- Job: carries charging current, up to 7 A at 24 V, from a dock into a reception robot that reverses onto it.
- It sits in the upright rear wall of a plastic block. The wall is 3 mm thick, with a 5.5 mm hole for each contact, 34 mm above the floor and 26 mm to the side of a charging socket.
- The socket stands 6 mm out of the wall and is 19 mm across. The contact must meet the dock before the socket does.
- A sensor window 6 mm across lies 15.6 mm from the contact's axis.
- The dock's sprung pins may land 5 mm off centre.
- A ring terminal connects it behind the wall.
- Indoors; touched by pins several times a day, and by shoes and mops.
- 200 a year.

The dock's pins need a broad, clean face, and the wall needs a clamp that also holds a cable. One turned part does both.

The head is 16 mm across. After a 1 mm chamfer its flat face is 14 mm wide, so a pin 5 mm off centre still lands on it. The head stands 12 mm out, 6 mm beyond the socket. Its edge stays 4.6 mm from the sensor window.

Behind it is an M5 stud 18 mm long. The wall takes 3 mm, a plain nut up to 4.7 mm and a lock nut up to 6.8 mm, which leaves 3.5 mm for the ring terminal and the thread's end. At 7 A the stud carries under 0.6 A/mm², so the thread's size follows from the hole and not from the current.

The plain nut clamps the wall, and the lock nut clamps the terminal against that nut. A stud 6 mm shorter would do for the lock nut alone, but that would press the terminal against the plastic wall, which creeps; the joint would then loosen, and at 7 A it would heat. The charging block's designer is asked for one plain M5 nut for each contact, and for leads that end 6 mm sooner, behind the longer stud.

The stud turns freely in its hole, and a round head would give no hold against the nuts' torque. So the head has two flats, 14 mm apart, for a spanner. They reach 9 mm out from the wall and stop 3 mm short of the flat face, which stays whole.

Brass turns and threads easily from bar and conducts well. Nickel plating, 5 µm thick, keeps the face from tarnishing.

The model, in CadQuery:

```python
"""Dock contact. z = 0 is the wall's outer face, and z points level out of the wall, toward the dock."""

import cadquery as cq

DOCK_STUD = 5
DOCK_OUT = 12
DOCK_FLATS = (14, 9)  # across the spanner's flats, and how far they reach from the wall


def turned(outline):
    """The solid of a half section (radius, z) about z."""
    return cq.Workplane("XZ").polyline(outline).close().revolve(360, (0, 0, 0), (0, 1, 0))


CONTACT = [(DOCK_STUD / 2 - 0.5, -18), (DOCK_STUD / 2, -17.5), (DOCK_STUD / 2, 0), (8, 0), (8, DOCK_OUT - 1), (7, DOCK_OUT)]


def make_dock_contact():
    contact = turned([(0, CONTACT[0][1]), *CONTACT, (0, CONTACT[-1][1])])
    flats = (
        cq.Workplane("XY")
        .pushPoints([(0, side * (DOCK_FLATS[0] / 2 + 5)) for side in (-1, 1)])
        .box(20, 10, 2 * DOCK_FLATS[1])
    )  # the flats
    return contact.cut(flats)


result = make_dock_contact()
```
